A toy quadcopter of 155 g lands on two of these, one along each side. Datum: the body's centre in plan, and the underside of its sockets, z = 0; x points sideways, y to the tail; mm.
- Two sockets at (40.8, ±40.8), each a slot 11.0 x 4.3 and at least 6 deep in the underside, its long side on the diagonal through the centre.
- Beside each, at (35, ±35), a 1.35 pilot, 4.6 deep, for a 1.7 x 6 screw driven from below.
- The camera hangs between the skids, within x = ±20, and reaches down to z = -47.6. It must stay at least 15 off level ground.
- Worst load: a 1 m fall onto a wooden floor, 1.5 J, perhaps all on one skid.
- Replaced at home with a screwdriver.
- As light as possible. 200,000 a year are needed.

The camera asks for at least 62.6 mm of height. I take 69.5 mm, which leaves 21.9 mm under the lens. A loop of two legs and a bar gives long, springy members to take up a fall, and polypropylene flexes rather than snaps; the 1 m drop still has to be tested.

The bar runs 50 mm from the centre, is 99 mm long, and stands on two small feet. It has to lie fore and aft while the sockets lie on the diagonals, so each leg twists by 45° on its way up. At the top a hollow tenon, 3 mm high with 0.15 mm of play, takes the side loads, and one screw through a 2 mm root plate holds it in.

A solid bar of 3.9 x 5.8 mm would be heavy and slow to cool. Two grooves in its inner face leave 0.8 to 1.2 mm of plastic, with cross ribs every 19 mm. They run out up the legs, whose top 24 mm stay solid and about 3.8 mm thick. So the grooves save weight, but the legs still set the cooling time.

The model, in FreeCAD:

```python
"""Skid. z = 0 is the ground under its feet; the underside of the sockets lies at SOCKET_Z."""

import math
import FreeCAD as App
import Part
from FreeCAD import Vector

RIB = 0.8
DRAFT = 1.0
SHELL_SCREW = dict(d=1.7, length=6, pilot=1.35, clear=1.9, boss=3.6, well=3.5)
SOCKET_R, SOCKET_Z, SOCKET = 57.7, 69.5, (12.6, 5.9)
SKID_SCREW_R, TENON_H, ROOT_W, ROOT_T = 49.5, 3, 5.4, 2
SKID_X, SKID_T, SKID_END, BAR_Z, BAR_H, SKID_CORNER, SKID_EDGE = 50, 3.9, 49.5, 1.6, 5.8, 10.5, 1.0
LEG_ROWS = [(BAR_Z + SKID_CORNER, SKID_X, SKID_END - BAR_H / 2, BAR_H, SKID_T, 0), (24, 49.6, 46.4, 6.2, 3.8, 0), (35, 48.7, 45.7, 6.6, 3.7, 0.05),
            (46, 47.1, 44.2, 7, 3.9, 0.25), (57, 44.5, 42.3, 7.6, 4.4, 0.6), (SOCKET_Z - ROOT_T, 41, 41, 7.4, 5.4, 1)]
FOOT_Y, FOOT = 36.2, (4.2, 6.6)
GROOVE_DEPTHS, BAR_WALL, BAR_RIBS, BAR_RIB_PITCH = (2.7, 2.1, 0.9, -0.3), 1.1, 5, 19  # the grooves run out up the legs

ORIGIN, Y_AXIS, Z_AXIS = Vector(0, 0, 0), Vector(0, 1, 0), Vector(0, 0, 1)


def block(xs, ys, z0, z1):
    """A block between two x, two y and two z."""
    return Part.makeBox(abs(xs[1] - xs[0]), abs(ys[1] - ys[0]), abs(z1 - z0), Vector(min(xs), min(ys), min(z0, z1)))


def across(width, middle=0.0):
    return middle - width / 2, middle + width / 2


def slot_pin(size, z0, z1, draft=0.0):
    """An upright pin with round ends, which widens toward z1 by its draft."""
    length, width = size
    half, r0 = (length - width) / 2, width / 2
    r1 = r0 + (z1 - z0) * math.tan(math.radians(draft))

    def profile(x, points):
        points = [Vector(x, y, z) for y, z in points]
        return Part.Face(Part.makePolygon(points + points[:1]))

    middle = profile(-half, [(-r0, z0), (r0, z0), (r1, z1), (-r1, z1)]).extrude(Vector(2 * half, 0, 0))
    ends = [profile(side * half, [(0, z0), (-side * r0, z0), (-side * r1, z1), (0, z1)]).revolve(Vector(side * half, 0, 0), Z_AXIS, 180)
            for side in (-1, 1)]
    return middle.multiFuse(ends).removeSplitter()


def leg_section(row):
    """A level section of a leg, with rounded corners."""
    z, x, y, width, thickness, slant = row
    spot = lambda u, v: Vector(x + u + slant * v, y + v, z)
    corners = [spot(a * thickness / 2, b * width / 2) for a, b in ((-1, -1), (1, -1), (1, 1), (-1, 1))]
    rounds = []
    for i, corner in enumerate(corners):
        back = (corners[i - 1] - corner).normalize()
        ahead = (corners[(i + 1) % 4] - corner).normalize()
        half = back.getAngle(ahead) / 2
        reach = SKID_EDGE / math.tan(half)
        inward = (back + ahead).normalize()
        rounds.append((corner + back * reach, corner + inward * (SKID_EDGE / math.sin(half) - SKID_EDGE), corner + ahead * reach))
    edges = []
    for i in range(4):
        following = rounds[(i + 1) % 4]
        edges.append(Part.LineSegment(rounds[i][2], following[0]).toShape())
        edges.append(Part.Arc(*following).toShape())
    return Part.Wire(edges)


def bar_band(outer, inner, x):
    """The strip along the bar and round its two corners, between two distances from its lower edge."""
    y, z = SKID_END - SKID_CORNER, BAR_Z + SKID_CORNER
    edges = []
    for inset, other, side in ((outer, inner, 1), (inner, outer, -1)):
        r = SKID_CORNER - inset
        d = r * math.sqrt(0.5)
        start, end = Vector(x, -side * (y + r), z), Vector(x, side * (y + r), z)
        low_start, low_end = Vector(x, -side * y, z - r), Vector(x, side * y, z - r)
        edges.append(Part.Arc(start, Vector(x, -side * (y + d), z - d), low_start).toShape())
        edges.append(Part.LineSegment(low_start, low_end).toShape())
        edges.append(Part.Arc(low_end, Vector(x, side * (y + d), z - d), end).toShape())
        edges.append(Part.LineSegment(end, Vector(x, side * (SKID_END - other), z)).toShape())
    return Part.Face(Part.Wire(edges))


def leg_groove(side):
    sections = []
    for (z, x, y, width, thickness, slant), depth in zip(LEG_ROWS, GROOVE_DEPTHS):
        v0, v1, floor = side * BAR_WALL / 2, side * (width / 2 - BAR_WALL), x - thickness / 2 + depth
        points = [Vector(floor + slant * v - u, y + v, z + 0.4) for u, v in ((0, v0), (0, v1), (SKID_T, v1), (SKID_T, v0))]
        sections.append(Part.makePolygon(points + points[:1]))
    return Part.makeLoft(sections, True, False, False, 8)


def skid_grooves():
    """Two grooves in the skid's inner face, parted by ribs."""
    x = SKID_X - SKID_T / 2 + GROOVE_DEPTHS[0]
    bands = [bar_band(BAR_WALL, (BAR_H - RIB) / 2, x), bar_band((BAR_H + RIB) / 2, BAR_H - BAR_WALL, x)]
    bands = Part.makeCompound([band.extrude(Vector(-SKID_T, 0, 0)) for band in bands])
    xs = across(4 * SKID_T, SKID_X)
    ribs = [block(xs, across(RIB + 0.1, (i - (BAR_RIBS - 1) / 2) * BAR_RIB_PITCH), 0, BAR_Z + BAR_H) for i in range(BAR_RIBS)]
    ribs.append(block(xs, across(3 * SKID_END), BAR_Z + SKID_CORNER - 0.5, BAR_Z + SKID_CORNER + 0.5))
    legs = [leg_groove(side) for side in (-1, 1)]
    return bands.cut(ribs).Solids + legs + [groove.mirror(ORIGIN, Y_AXIS) for groove in legs]


inboard, outboard = SKID_SCREW_R - 2.2, SOCKET_R + SOCKET[0] / 2 + 0.4
root = block((inboard, outboard), across(ROOT_W), SOCKET_Z - ROOT_T, SOCKET_Z)
root = root.makeFillet(2, [e for e in root.Edges if e.BoundBox.ZLength > ROOT_T / 2])
root = root.cut(Part.makeCylinder(SHELL_SCREW["clear"] / 2, ROOT_T, Vector(SKID_SCREW_R, 0, SOCKET_Z - ROOT_T)))
tenon = slot_pin([v - 2 * RIB - 0.15 for v in SOCKET], SOCKET_Z, SOCKET_Z + TENON_H, -DRAFT)
hollow = slot_pin([v - 2 * (RIB + BAR_WALL) - 0.2 for v in SOCKET], SOCKET_Z - ROOT_T / 2, SOCKET_Z + TENON_H)
root = root.fuse(tenon.translated(Vector(SOCKET_R, 0, 0))).cut(hollow.translated(Vector(SOCKET_R, 0, 0)))

leg = Part.makeLoft([leg_section(row) for row in LEG_ROWS], True, False, False, 8)
leg = leg.fuse(root.rotated(ORIGIN, Z_AXIS, 45))

skid = bar_band(0, BAR_H, SKID_X - SKID_T / 2).extrude(Vector(SKID_T, 0, 0))
skid = skid.makeFillet(SKID_EDGE, [e for e in skid.Edges if e.BoundBox.XLength < 0.1 and e.CenterOfMass.z < LEG_ROWS[0][0] - 0.1])
skid = skid.multiFuse([leg, leg.mirror(ORIGIN, Y_AXIS)])
skid = skid.multiFuse([block(across(FOOT[0], SKID_X), across(FOOT[1], side * FOOT_Y), 0, BAR_Z + 0.9) for side in (-1, 1)])
skid = skid.removeSplitter().cut(skid_grooves())

result = skid
Part.show(result)
```
